The skirt closes the lowest part of a robot's base at one end, between floor and cover, and takes the scrapes from cages and kerbs. From the robot's centre on the floor, x forward: the chassis plate's underside is 25 mm high, with a rim of 274.5 mm radius, bowed sides (695 mm radius) at y = ±249.5 and M4 threads from below at (262, 0), (206, ±161) and (112, ±228); the cover above starts at 56 mm, with a 279.5 mm radius and bowed sides (700 mm radius) at y = ±254.5. The wheel arch begins at x = 70, casters at (212, ±90) sweep a 36 mm radius and can shift 4 mm outward, and at least 18 mm must stay free above the floor. The rear end is the same turned by 180°, and 2,000 are needed a year.

Both ends of the base are alike, so one mould makes all 2,000. PC-ABS takes knocks, and a broken skirt is unscrewed from below.

The skirt is an upright wall with a 3 mm flange at its foot, which lies against the chassis. It stands from 22 to 56 mm, so it meets the cover and hides the plate's edge. The wall is 3.4 mm thick at the root and about 2.6 mm at the top, because both faces are drafted for the mould.

The flange is only about 10 mm wide. At each of the five screws it widens into a lug of 8 mm radius. Round each caster it is cut back to a 44 mm radius, which leaves about 4 mm to the wheel at its furthest.

The outer screws are 456 mm apart, and moulded parts shrink by slightly different amounts. The holes are therefore 5 mm for M4, which gives each screw 0.5 mm all round.

CAD program (OpenSCAD, mm):

```openscad
// Skirt.

$fn = 96;
FINE = 720;  // facets of the large radii
eps = 0.01;

SIDES = [1, -1];
WALL = 3;
DRAFT = 1;
COVE = WALL / 2;
FLOAT_CLEAR = 5;  // for the M4 screws, which lie far apart: room for the scatter of the skirt's shrinkage
BASE_PLAN = [279.5, 254.5, 700];  // radius of the ends, half width, radius of the bowed sides
BASE_R = BASE_PLAN[0];
SKIRT_Z = 22;
COVER_Z = 56;
ARCH_R = 70;
SKIRT_PROUD = 0.5;
SKIRT_ROOT = 3.4;
SKIRT_FLANGE = 10;
SKIRT_LUG_R = 8;
SKIRT_RELIEF_R = 44;  // the flange gives way round each caster, which can shift 4 outward
SKIRT_SCREWS = [[262, 0], [206, 161], [206, -161], [112, 228], [112, -228]];
CASTER_X = 212;
CASTER_Y = 90;
CHASSIS_Z = SKIRT_Z + WALL;

// The bottom corner of a leaning wall, rounded by the cove.
function foot(radius, z, lean, cove, steps = 12) =
    cove == 0 ? [[radius, z]] :
    [for (i = [0 : steps])
        let (a = -90 + (90 + lean) * i / steps)
        [radius - cove * tan(45 + lean / 2) + cove * cos(a), z + cove + cove * sin(a)]];

// A solid of that radius at z0 whose side leans in by that angle.
module cone(radius, z0, z1, lean, cove = 0) {
    rotate_extrude($fn = FINE)
        polygon(concat(
            [[0, z0]],
            foot(radius, z0, lean, cove),
            [[radius - (z1 - z0) * tan(lean), z1], [0, z1]]
        ));
}

// A circle with two bowed sides.
module plan_outline(plan, inset = 0) {
    intersection() {
        circle(plan[0] - inset, $fn = FINE);
        for_sides_2d(plan, inset);
    }
}

module for_sides_2d(plan, inset) {
    intersection_for (side = SIDES)
        translate([0, side * (plan[1] - plan[2])])
            circle(plan[2] - inset, $fn = FINE);
}

// That outline as a solid with leaning walls; the bowed sides have their nominal radius 1 below z0.
module drum(plan, inset, z0, z1, lean, cove = 0) {
    intersection() {
        cone(plan[0] - inset, z0, z1, lean, cove);
        intersection_for (side = SIDES)
            translate([0, side * (plan[1] - plan[2]), 0])
                cone(plan[2] - inset - tan(lean), z0, z1 + 1, lean, cove);
    }
}

// The opening inside the flange, which leaves a lug round each screw.
module flange_opening() {
    difference() {
        union() {
            plan_outline(BASE_PLAN, SKIRT_FLANGE);
            for (side = SIDES)
                translate([CASTER_X, side * CASTER_Y])
                    circle(SKIRT_RELIEF_R, $fn = 2 * $fn);
        }
        for (p = SKIRT_SCREWS)
            hull()
                for (out = [0, 20])
                    translate(p * (1 + out / norm(p)))
                        circle(SKIRT_LUG_R);
    }
}

function arch_x(z) = ARCH_R + (z - SKIRT_Z) * tan(DRAFT);

module skirt() {
    difference() {
        intersection() {
            drum(BASE_PLAN, -SKIRT_PROUD, SKIRT_Z, COVER_Z, DRAFT / 1.5);
            rotate([90, 0, 0])
                linear_extrude(2 * BASE_R, center = true)
                    polygon([
                        [arch_x(SKIRT_Z - 1), SKIRT_Z - 1],
                        [BASE_R + 5, SKIRT_Z - 1],
                        [BASE_R + 5, COVER_Z + 1],
                        [arch_x(COVER_Z + 1), COVER_Z + 1]
                    ]);
        }
        drum(BASE_PLAN, SKIRT_ROOT - SKIRT_PROUD, CHASSIS_Z, COVER_Z + 1, -DRAFT / 1.5, COVE);
        translate([0, 0, SKIRT_Z - eps])
            linear_extrude(WALL + 2 * eps)
                flange_opening();
        for (p = SKIRT_SCREWS)
            translate([p[0], p[1], SKIRT_Z - 2 * eps])
                cylinder(r = FLOAT_CLEAR / 2, h = WALL + 4 * eps);
    }
}

skirt();
```
